- Job: closes the front of a washing drone's body and carries its forward sensors. It comes off so that a hand can plug in leads behind it, between x ±43 and z 287 to 355.
- Axes: x = 0 mid-plane, nose toward -y, z up from the ground.
- Body shell: front face y -134, cheeks running back to x ±65 at y -101; floor seam z 286.5, roof seam z 403.
- Fixing lugs on the body: ±40, 324, front face y -118, for 2.9 mm tapping screws; ±64.5, 383, front face y -101, for 2.2 mm.
- The roof cover's front screws (2.2 mm tapping) come down at ±28, y -122. Its foam gasket, 3 mm thick, lies 3 to 7 mm inside the body's outline and is squeezed to 2 mm.
- Sensors look forward at z 385: two cameras (lens 9 mm) at x ±50; one camera (15 mm) at x -12; one ranger at x 17, with two 9 mm barrels 12 mm apart vertically.
- Spray from all sides, IP45.
- 100 a year.

Four sensor seats, four screw bosses and two roof-screw bosses on one thin skin would need a costly mould, which 100 a year can't repay. I sinter it in PA12 with a 2.2 mm wall.

The outline is narrow below, x ±43, just wide enough for the hand. Above z 355 it widens to take in the outer cameras and the upper lugs, so all forward sensors sit in one piece and come off together.

Lens bores are 9.2 mm for the two outer cameras. The ranger's two barrels go in at once, so theirs are 9.4 mm. Each bore flares outward, and the sensors are bedded in silicone. The cover's seam with the body, 0.3 mm wide at the sides, has no gasket: a bead of peelable silicone closes it against the spray, and must be laid afresh each time the cover has been off.

The lower screws pass through 8 mm bosses that meet the lugs at y -118; their heads bear on 6 mm flats and stand proud of the skin. The roof screws bite into 7 mm bosses, each tied to the front wall by a web so that it doesn't stand free.

The part in FreeCAD (millimetres):

```python
"""Nose cover."""

import math

import FreeCAD as App
import Part
from FreeCAD import Vector

WALL = 2.2
CORNER = 8
NOSE_Y, CHEEK_Y, BULKHEAD_Y = -134, -101, -72
NOSE_X, SIDE_X = 32, 65
FLOOR_Z = 286.5
LID_Z = 403
NOSE_SEAM = [(43, FLOOR_Z - 1), (43, 355), (70, 370), (70, LID_Z + 1)]
GASKET_IN = 7
LID_SEAT = 1.2  # depth of the roof gasket's seat in this part; the roof cover holds another 0.8
COVE = (22, 5)
BROW_SCREW = (28, -122)
NOSE_SCREW, EAR_SCREW = Vector(40, -128, 324), Vector(64.5, -104, 383)
PILOT_AT, FRONT_RANGER_AT, STEREO_AT = Vector(-12, -137, 385), Vector(17, -137, 385), Vector(50, -124, 385)
EYE_D = 9
EYE_DEPTH = 5
RANGER_PITCH = 12
PILOT_D = 15
EYE_PLAY, RANGER_PLAY = 0.2, 0.4  # a ranger's two barrels go in at once
UP = Vector(0, 0, 1)
DOWN = Vector(0, 0, -1)
FORE = Vector(0, -1, 0)
AFT = Vector(0, 1, 0)
LEFT = Vector(1, 0, 0)
SIDES = (1, -1)
CLEAR = {2.2: 2.5, 2.9: 3.3}
PILOT = {2.2: 1.7}


def both(shapes):
    """The shapes and their mirror images across x = 0."""
    return shapes + [s.mirror(Vector(0, 0, 0), LEFT) for s in shapes]


def placed(shape, place):
    return shape.transformed(place.toMatrix())


def block(x, y, z):
    """A box between three pairs of faces."""
    return Part.makeBox(x[1] - x[0], y[1] - y[0], z[1] - z[0], Vector(x[0], y[0], z[0]))


def boss(point, way, d, length, end_d=None):
    """A round or tapered boss from the point along way."""
    if end_d:
        return Part.makeCone(d / 2, end_d / 2, length, point, way)
    return Part.makeCylinder(d / 2, length, point, way)


def mirrored(half):
    return half + [(-x, y) for x, y in reversed(half)]


def polygon(points):
    return Part.Face(Part.makePolygon(points + points[:1]))


def plan(z, inset=0, r=CORNER):
    """The symmetric outline of the nose with round corners, between two heights."""
    shift = inset * math.tan(math.radians(22.5))  # the corners turn by 45 degrees
    half = [
        (NOSE_X - shift, NOSE_Y + inset),
        (SIDE_X - inset, CHEEK_Y + shift),
        (SIDE_X - inset, BULKHEAD_Y),
    ]
    body = polygon([Vector(x, y, z[0]) for x, y in mirrored(half)]).extrude(UP * (z[1] - z[0]))
    corners = [e for e in body.Edges if e.BoundBox.ZLength > 1 and e.CenterOfMass.y < BULKHEAD_Y - 1]
    return body.makeFillet(r, corners)


def turned(profile):
    """Revolves a profile of (radius, z) points about z, as a body to be placed."""
    return polygon([Vector(x, 0, z) for x, z in profile]).revolve(Vector(0, 0, 0), UP, 360)


def ledge():
    """The flange inside the rim, on which a gasket lies."""
    flange = plan((LID_Z - LID_SEAT - 2, LID_Z - LID_SEAT), 1, CORNER - 1)
    return flange.cut(plan((LID_Z - 4, LID_Z), GASKET_IN, max(CORNER - GASKET_IN, 1)))


def span(size):
    return -size / 2, size / 2


FACING_FORE = App.Rotation(LEFT, 90)
NOSE_EYES = [App.Placement(Vector(s * STEREO_AT.x, STEREO_AT.y, STEREO_AT.z), FACING_FORE) for s in SIDES]
NOSE_RANGER = App.Placement(FRONT_RANGER_AT, FACING_FORE * App.Rotation(UP, 90))
PILOT_CAMERA = App.Placement(PILOT_AT, FACING_FORE)


def window(bore):
    """Room for a module behind the wall, and its window with a flare outside."""
    return [
        block(span(12.2), span(10), (-EYE_DEPTH - 7, -EYE_DEPTH)),
        turned([(0, -EYE_DEPTH), (bore / 2, -EYE_DEPTH), (bore / 2, -1), (5.4, 0), (5.4, 4), (0, 4)]),
    ]


def slot(stretch, d, z):
    """A slot, or a circle if there is no stretch, at height z."""
    r, h = d / 2, stretch / 2
    if not stretch:
        return Part.Wire([Part.makeCircle(r, Vector(0, 0, z))])
    return Part.Wire([
        Part.LineSegment(Vector(-h, -r, z), Vector(h, -r, z)).toShape(),
        Part.Arc(Vector(h, -r, z), Vector(h + r, 0, z), Vector(h, r, z)).toShape(),
        Part.LineSegment(Vector(h, r, z), Vector(-h, r, z)).toShape(),
        Part.Arc(Vector(-h, r, z), Vector(-h - r, 0, z), Vector(-h, -r, z)).toShape(),
    ])


def cowl(place, d, stretch):
    """A raised rim round a window in the nose, flaring into the skin."""
    height = NOSE_Y - place.Base.y
    rings = [slot(stretch, d + flare, -depth * height) for depth, flare in ((0, 0), (0.5, 1), (0.85, 3), (1.1, 6.5))]
    return placed(Part.makeLoft(rings, True, False, False, 8), place)


def coves():
    """A cove onto each front shoulder."""
    length, r = COVE
    body = block((-1, r - 0.5), span(length), (0, r))
    body = body.cut(Part.makeCylinder(r, length + 2, Vector(r, -length / 2 - 1, r + 0.8), AFT))
    x, y = (NOSE_X + SIDE_X) / 2, (NOSE_Y + CHEEK_Y) / 2
    return [placed(body, App.Placement(Vector(s * x, y, FLOOR_Z), App.Rotation(UP, s * 45 - 90))) for s in SIDES]


def upper_shell():
    """The skin round the nose; the cover is cut from it."""
    shell = plan((FLOOR_Z, LID_Z))
    # cowls round the forward cameras, bosses under the cover's screws
    raised = both([
        boss(STEREO_AT + AFT * 22, FORE, 29.5, 22, end_d=17),
        boss(NOSE_SCREW + AFT * 10, FORE, 16, 10, end_d=9),
    ])
    raised += [cowl(PILOT_CAMERA, 24, 0), cowl(NOSE_RANGER, 14, RANGER_PITCH)]
    raised += coves()
    shell = shell.fuse(raised).removeSplitter()
    shell = shell.cut(plan((FLOOR_Z - 1, LID_Z + 1), WALL, 5))
    return shell.fuse([ledge()] + both([boss(EAR_SCREW + AFT * 15, FORE, 8, 15)])).removeSplitter()


def nose_zone():
    """What belongs to the nose cover."""
    zone = polygon([Vector(x, CHEEK_Y, z) for x, z in mirrored(NOSE_SEAM)]).extrude(FORE * 50)
    return zone.fuse(both([boss(NOSE_SCREW + AFT * 10, FORE, 16.4, 30)])).removeSplitter()


def make_nose_cover():
    cover = upper_shell().common(nose_zone())

    # the top cover's front screws
    x, y = BROW_SCREW
    brow = Vector(x, y, LID_Z)
    solids = both([
        boss(NOSE_SCREW + AFT, AFT, 8, 9),
        boss(brow, DOWN, 7, 9),
        block((x - 1.2, x + 1.2), (NOSE_Y + 1, y), (LID_Z - 9, LID_Z - LID_SEAT - 0.5)),
    ])
    eye_pad = boss(Vector(0, 0, -EYE_DEPTH), UP, 12.6, EYE_DEPTH - 1)
    solids += [placed(eye_pad, eye) for eye in NOSE_EYES]
    solids.append(placed(boss(Vector(0, 0, -7), UP, 24, 6), PILOT_CAMERA))
    cover = cover.fuse(solids).removeSplitter()

    holes = both([
        boss(NOSE_SCREW, AFT, CLEAR[2.9], 11),
        boss(EAR_SCREW, AFT, CLEAR[2.2], 4),
        boss(NOSE_SCREW + FORE * 5, AFT, 6, 5),
        boss(EAR_SCREW + FORE * 20, AFT, 5, 20),
        boss(brow, DOWN, PILOT[2.2], 8),
    ])
    for eye in NOSE_EYES:
        holes += [placed(tool, eye) for tool in window(EYE_D + EYE_PLAY)]
        holes.append(placed(block(span(10), span(10), (-24, -EYE_DEPTH)), eye))
    for s in SIDES:
        barrel = NOSE_RANGER * App.Placement(Vector(s * RANGER_PITCH / 2, 0, 0), App.Rotation())
        holes += [placed(tool, barrel) for tool in window(EYE_D + RANGER_PLAY)]
    lens = turned([(0, -8), (PILOT_D / 2 + 0.1, -8), (PILOT_D / 2 + 0.1, -2), (10, 0), (0, 0)])
    holes.append(placed(lens, PILOT_CAMERA))
    return cover.cut(holes).removeSplitter()


result = make_nose_cover()
Part.show(result)
```
